- Leads a cable loom through the middle of a robot's elbow drive, and carries the output's turning back to an encoder behind the motor.
- Datum: outer face of the output flange, z = 0.
- Flange: bore Ø19 from z 1.5 to 8, with a recess Ø22.5 × 1.5 at the face. The tube turns with it and must not slip.
- Motor shaft: bore Ø20 from z 21.3 to 105.8, turning at about 3,000 rpm. No contact is allowed.
- Encoder hub: internal thread M18 × 0.5; it seats on the tube's end at z 111.8, and a ball bearing steadies it.
- Load: only bearing friction and the loom's twist.
- The loom wants the widest way possible, without sharp edges.
- Yearly need: 500.

The shaft's Ø20 bore decides the section. An outside of Ø18 leaves 1 mm of air all round, and a 1.5 mm wall leaves a 15 mm way for the loom. The load is small, so 6061-T6 is enough, turned from drawn tube.

- In the flange the tube is Ø19.07, a press fit with 0.07 mm of interference over 6.5 mm. It needs no key.
- A Ø22 head, 1.5 mm thick, stops it in the recess, flush with the face. That fixes where the encoder end stands.
- The far end has a fine M18 × 0.5 thread, 4 mm long, which cuts little into the thin wall. A plain Ø17.3 tip, 1.2 mm long, guides the hub on.
- The flange end of the bore has a 0.8 mm chamfer, where the loom bends out.

CAD program (CadQuery, mm):

```python
"""Medium wire tube. Its z starts at the joint's side port: the output flange's outer face, z = 0 in the brief, is at z = -80 here."""

import cadquery as cq

LEAD = 0.5  # lead-in chamfers
BREAK = 0.3  # lead-ins of thin walls
COLLAR_SUNK, COLLAR_LINE = 2, 4.75
PILOT = 1.5  # height of the bearing plate's pilots
SEAL_WIDTH = 4
LIP = 1.5  # behind a bearing's outer ring
WINDING_GAP = 1.5
HUB_SEAT = 3
TUBE_PITCH = 0.5
TUBE_TIP = 1.2
CODE_RING, READ_GAP = 1.8, 1.3  # ring thickness; ring to board, with the sensor, 0.9 high, between
BOARD = 1.6
DECK = 5.5

bore, od = 15, 18
tube_press = 0.07
end_z = -68.5
flange, plate, rear_wall, carrier = 12, 4.5, 5, 36.5
gear_length = 34
stator_length = 24

# z runs from the side port's axis toward the cap
shoulder_z = end_z - 2 * COLLAR_LINE
face_z = shoulder_z - COLLAR_SUNK
gear_z = face_z + flange
plate_z = gear_z + gear_length
motor_z = plate_z + plate
stator_z = motor_z + PILOT + WINDING_GAP
wall_z = stator_z + stator_length + WINDING_GAP
rear_z = wall_z + rear_wall
step_z = rear_z - PILOT
deck_z = step_z + carrier
encoder_z = deck_z - DECK - BOARD
code_z = encoder_z - READ_GAP - CODE_RING

head, seat, top = face_z + LIP, gear_z - SEAL_WIDTH, code_z + HUB_SEAT
tip = od - 1.4 * TUBE_PITCH

bore_r, tube_r, tip_r = bore / 2, od / 2, tip / 2
head_r = (od + 4) / 2
press_r = (od + 1 + tube_press) / 2

# A half section as (r, z) points
tube_section = [
    (bore_r, face_z + 0.8),
    (bore_r + 0.8, face_z),
    (head_r - BREAK, face_z),
    (head_r, face_z + BREAK),
    (head_r, head - LEAD),
    (head_r - LEAD, head),
    (press_r, head),
    (press_r, seat - BREAK),
    (press_r - BREAK, seat),
    (tube_r, seat),
    (tube_r, top - TUBE_TIP - BREAK),
    (tip_r, top - TUBE_TIP),
    (tip_r, top),
    (bore_r + 0.2, top),
    (bore_r, top - 0.2),
]

tube = cq.Workplane("XZ").polyline(tube_section).close().revolve(360, (0, 0, 0), (0, 1, 0))

result = tube
```
